All three phases of a panelboard's feed joint are clamped by a single M12 bolt, which stands square on a steel pan. Design the seat for its rear end.

- The bolt is a carriage bolt to DIN 603. It has a domed head, 30 mm across and 6.5 mm high, and a square neck, nominally 12 mm across (11.3 to 12.7 mm) and 8 mm long. The head is at the rear.
- The bus bars that it clamps are themselves clamped to the pan, through insulators, from 110 mm below the bolt downward. They keep the joint from moving forward.
- A disc spring of 40 mm outside diameter lies round the bolt. Its inner edge, 20.4 mm in diameter, rests on the seat, 11.5 mm in front of the pan.
- Clamping force is 6.3 kN. The nut is tightened from the front with about 0.2 x 6,300 N x 12 mm = 15 N m, and nobody can reach the head.
- The pan is 2.5 mm thick and may be pierced. Behind it 12.5 mm is free.
- It works in a rainproof outdoor cabinet, where moisture can condense.
- 2,000 are needed a year.

A small bridge of folded 2 mm steel does this: its top is the spring's seat at 11.5 mm, and the bolt's head hangs underneath, 3 mm clear of the pan.

The clamping force hardly loads it. The spring's inner edge presses within the 30 mm circle of the head, so the sheet is squeezed between them and not bent. The bridge is 50 mm wide, which leaves 42 mm flat between the bends for the 40 mm spring.

What it must resist is the tightening torque. A square hole holds the bolt's neck. It is 13 mm across, because 12.5 mm would be 0.2 mm too small for the largest neck. That leaves the largest 0.3 mm of play, and the smallest neck still catches after turning by about 9 degrees. A tongue on each leg enters a slot in the pan. The tongues are 48 mm apart, so 15 N m puts about 315 N on each. Each bears with its 2 mm thick end on the 2.5 mm pan, at 63 MPa. They need no screws or welds, because the bars keep the bridge on the pan.

Laser cutting and folding suit 2,000 a year, and galvanised sheet copes with condensation.

The part in CadQuery (millimetres):

```python
"""Joint bracket."""

import cadquery as cq

SHEET = 2
PAN_T = 2.5
BAR_BACK = 22
JOINT_T = 8
JOINT_HOLE = 13  # the bolt's neck measures 11.3 to 12.7
DISC_H = 2.5
SEAT_W, SEAT_L, SEAT_TONGUE = 50, 44, 16
SEAT_TOP = BAR_BACK - JOINT_T - DISC_H
UP = (True, True, False)


def pair(apart, y):
    return [(-apart / 2, y), (apart / 2, y)]


inside = (
    cq.Workplane("XY")
    .box(SEAT_W - 2 * SHEET, SEAT_L, SEAT_TOP - SHEET, centered=UP)
    .edges("|Y and >Z")
    .fillet(SHEET)
)
bracket = (
    cq.Workplane("XY")
    .box(SEAT_W, SEAT_L, SEAT_TOP, centered=UP)
    .edges("|Y and >Z")
    .fillet(2 * SHEET)
    .cut(inside)
)
# tongues in the pan keep the bolt from turning
tongues = (
    cq.Workplane("XY")
    .pushPoints(pair(SEAT_W - SHEET, 0))
    .rect(SHEET, SEAT_TONGUE)
    .extrude(-2 * PAN_T)
)
joint_hole = cq.Workplane("XY").rect(JOINT_HOLE, JOINT_HOLE).extrude(SEAT_TOP)

result = bracket.union(tongues).cut(joint_hole)
```
